Sixty robot grippers a year hang from an ISO 9409-1-50-4-M6 wrist, which offers four M6 threads on a 50 mm circle, a 31.5 mm recess and a 6 mm dowel hole on the same circle, midway between two threads. From below, on the wrist's axis, comes a 13 mm shaft with flats 9.9 mm across over its last 4.5 mm and an M6 thread in its end, braced by a clamp whose two M5 screws are 40 mm apart, on a line parallel to the flats and square to the dowel's radius, and reach 8 mm up; this part joins shaft and clamp to the wrist, square and always at the same angle. It sees 18 N m when someone pushes the tool, and is washed down.

Square and central matter most here, so the spigot, the seat, the rim and the shaft screw's hole are turned in one chucking. Aluminium 6061-T6, anodised, keeps weight off the wrist.

The spigot is 3 mm high and 0.02 mm under the 31.5 mm recess. A pressed-in 6 mm dowel sets the angle.

The disc is 66 mm across and 12 mm thick. The wrist screws' heads are sunk 6.6 mm from below, out of the way, with 5.4 mm left under them. An 11 mm counterbore on the 50 mm circle reaches out to 30.5 mm, which leaves 2.5 mm of rim.

A socket 13.1 x 10 mm and 4 mm deep keys the shaft's flats. Its M6 screw goes in from the wrist side, with its head in a counterbore 6.6 mm deep in the spigot's face, so that it does not touch the wrist. The clamp's two M5 threads run through the full thickness, more than the 8 mm the screws need.

CAD program (build123d, mm):

```python
"""Robot flange."""

import math
from build123d import *

G18 = 9.73  # pipe thread G1/8
THREADS = {2.5: (0.45, 2.9), 4: (0.7, 4.5), 5: (0.8, 5.5), 6: (1, 6.6), G18: (0.907, 10.2)}
EDGE = 0.3  # broken edges
LEAD_IN = 0.5
FIT = 0.05  # play at each side of pilots
SLIDE_FIT = 0.02  # taken off a turned diameter that goes into an H7 bore
FRAME_SCREW = 5
SHAFT_D = 13
SOCKET_W, SOCKET_DEPTH, SOCKET_R = 10, 4, 2.5
CLAMP_SCREW_PITCH = 40
FLANGE_D, FLANGE_T = 66, 12
WRIST_PCD = 50
WRIST_SCREW = 6
WRIST_SPIGOT_D, WRIST_SPIGOT_H = 31.5, 3
WRIST_PIN_HOLE = 5.98  # press fit
WRIST_BORE_D, WRIST_BORE_DEPTH = 11, 6.6
UP = (Align.CENTER, Align.CENTER, Align.MIN)


def polar(r, angle):
    return r * math.cos(math.radians(angle)), r * math.sin(math.radians(angle))


CLAMP_SCREWS = [(side * CLAMP_SCREW_PITCH / 2, 0) for side in (-1, 1)]
WRIST_SCREWS = [polar(WRIST_PCD / 2, 45 + 90 * k) for k in range(4)]
WRIST_PIN = (0, WRIST_PCD / 2)
SOCKET = (SHAFT_D + 2 * FIT, SOCKET_W, SOCKET_R)


def level(part, z):
    return part.edges().filter_by(lambda e: abs(e.bounding_box().min.Z - z) < 0.01 and abs(e.bounding_box().max.Z - z) < 0.01)


with BuildPart() as flange:
    Cylinder(FLANGE_D / 2, FLANGE_T, align=UP)
    chamfer(flange.edges().filter_by(GeomType.CIRCLE), LEAD_IN)
    Cylinder((WRIST_SPIGOT_D - SLIDE_FIT) / 2, FLANGE_T + WRIST_SPIGOT_H, align=UP)
    chamfer(level(flange, FLANGE_T + WRIST_SPIGOT_H), LEAD_IN)
    with BuildSketch():
        RectangleRounded(*SOCKET)
    extrude(amount=SOCKET_DEPTH, mode=Mode.SUBTRACT)
    chamfer(level(flange, 0).filter_by(lambda e: e.length < SHAFT_D), EDGE)
    with Locations(Pos(0, 0, FLANGE_T + WRIST_SPIGOT_H), *[Pos(x, y) * Rot(180, 0, 0) for x, y in WRIST_SCREWS]):
        CounterBoreHole(THREADS[WRIST_SCREW][1] / 2, WRIST_BORE_D / 2, WRIST_BORE_DEPTH)
    with Locations(*CLAMP_SCREWS):
        Hole(FRAME_SCREW / 2)
    with Locations(WRIST_PIN):
        Hole(WRIST_PIN_HOLE / 2)

result = flange.part
```
